The scrubbing brush of a pool robot is two rollers end to end, each wrapped in a rubber mat. Design the roller. y runs along its axis from the robot's middle.

- **Inner end:** a fixed ring, 50.6 to 50.8 across, reaches to y = 10 from a plate whose face is at y = 1.8. The roller turns on it.
- **Outer end:** a pinion drives it by a hexagon, which reaches in to y = 121. It is 12 across flats there and widens evenly to 12.2 at y = 131. The pinion's 4.2 screw goes on to y = 108. Stay inside y = 131.3.
- **Mat:** covers y = 5.5 to 128.5. Its bore is 53.2 there at the inner end and 55.4 at the outer, and wants 1% of stretch. Two rows of five studs, 3.6 thick with 5 mm heads, stand 4.2 each side of its seam from y = 15.5 to 118.5.

It turns at 135 rpm, with 0.74 N m if the brush jams. Trapped air would lift the robot. Quantity: 60,000 a year.

A tube open at the inner end does most of this: it turns on the fixed ring, takes the studs' heads inside and fills with water. I mould it in polypropylene, which pool water doesn't harm.

Outside it is 56 mm at the outer end and 53.7 mm at the inner, which gives the mat its stretch and the mould its draft. The bore tapers the other way, so the wall grows from 1.3 mm at the open end to 3.6 mm at the driven end, where the torque enters. On the fixed ring it has about 0.2 mm of play all round.

The outer end is closed by a web with a 66 mm flange that stops the mat. In its middle a hexagonal socket 10 mm deep takes the drive, and a boss behind it holds the screw.

Six 9 mm holes through the web let the air out. Ten 3.7 mm holes take the studs. They all point one way, so a single slide in the mould forms them.

The model, in CadQuery:

```python
"""Brush roller. Its z is the brief's y: it runs along the axis from the robot's middle."""

import math
import cadquery as cq

BODY_SCREW = (4.2, 3.3, 4.6, 8.6)

MAT_STUDS = 5
MAT_STUD_Y = 4.2
MAT_STUD_D = 3.6
FLOOD_HOLES = (6, 9, 19)  # count, diameter, radius: they let the air out of a roller
ROLLER_D, ROLLER_FROM, ROLLER_TO, ROLLER_FLANGE_D, MAT_FROM, MAT_TO = 56, 2.4, 131, 66, 5.5, 128.5
BRUSH_HEX = 12
BRUSH_HEX_Y = 121


def narrowing(length, draft):
    return length * math.tan(math.radians(draft))


def roller_r(z):
    return ROLLER_D / 2 - narrowing(MAT_TO - z, 0.52)


def roller_bore_r(z):
    return roller_r(ROLLER_FROM) - 1.3 - narrowing(z - ROLLER_FROM, 0.52)


floor, (count, d, at) = BRUSH_HEX_Y - 2.5, FLOOD_HOLES

body = (
    cq.Workplane("XZ")
    .polyline([
        (0, ROLLER_TO),
        (ROLLER_FLANGE_D / 2, ROLLER_TO),
        (ROLLER_FLANGE_D / 2, MAT_TO),
        (roller_r(MAT_TO), MAT_TO),
        (roller_r(ROLLER_FROM), ROLLER_FROM),
        (roller_bore_r(ROLLER_FROM), ROLLER_FROM),
        (roller_bore_r(MAT_TO), MAT_TO),
        (9.2, MAT_TO),
        (9, floor),
        (BODY_SCREW[3] / 2, floor),
        (BODY_SCREW[3] / 2 - 0.15, floor - 12),
        (0, floor - 12),
    ])
    .close()
    .revolve(360, (0, 0, 0), (0, 1, 0))
)

# The drafted hexagon socket, with a shallow groove in its floor
hex_depth = ROLLER_TO + 1 - BRUSH_HEX_Y
hex_flats = BRUSH_HEX + 0.15
hex_socket = (
    cq.Workplane("XY", origin=(0, 0, BRUSH_HEX_Y))
    .polygon(6, 2 * hex_flats / math.sqrt(3))
    .workplane(offset=hex_depth)
    .polygon(6, 2 * (hex_flats + 2 * narrowing(hex_depth, 0.55)) / math.sqrt(3))
    .loft(ruled=True)
)
groove = cq.Workplane("XY", origin=(0, 0, BRUSH_HEX_Y - 0.7)).circle(11.4 / 2).circle(6.2 / 2).extrude(1.7)

# The cored hole that a thread former bites into, from its mouth to its floor
pilot_from, pilot_to = BRUSH_HEX_Y + 0.1, floor - 13
pilot = cq.Workplane(obj=cq.Solid.makeCone(
    BODY_SCREW[1] / 2,
    BODY_SCREW[1] / 2 - narrowing(pilot_from - pilot_to, 0.55),
    pilot_from - pilot_to,
    cq.Vector(0, 0, pilot_from),
    cq.Vector(0, 0, -1),
))

flood_depth = ROLLER_TO - MAT_TO + 2
flood_hole = cq.Solid.makeCone(d / 2, d / 2 + narrowing(flood_depth, 1), flood_depth)
flood_holes = (
    cq.Workplane("XY", origin=(0, 0, MAT_TO - 1))
    .polarArray(at, 180 / count, 360, count)
    .eachpoint(lambda loc: flood_hole.moved(loc), useLocalCoordinates=True)
)

# The mat's studs stand along x on both sides of its seam
stud_holes = (
    cq.Workplane("YZ", origin=(20, 0, (MAT_FROM + MAT_TO) / 2))
    .rarray(2 * MAT_STUD_Y, (MAT_TO - MAT_FROM - 20) / (MAT_STUDS - 1), 2, MAT_STUDS)
    .circle((MAT_STUD_D + 0.1) / 2)
    .extrude(ROLLER_D / 2)
)

result = body.cut(hex_socket).cut(pilot).cut(groove).cut(flood_holes).cut(stud_holes)
```
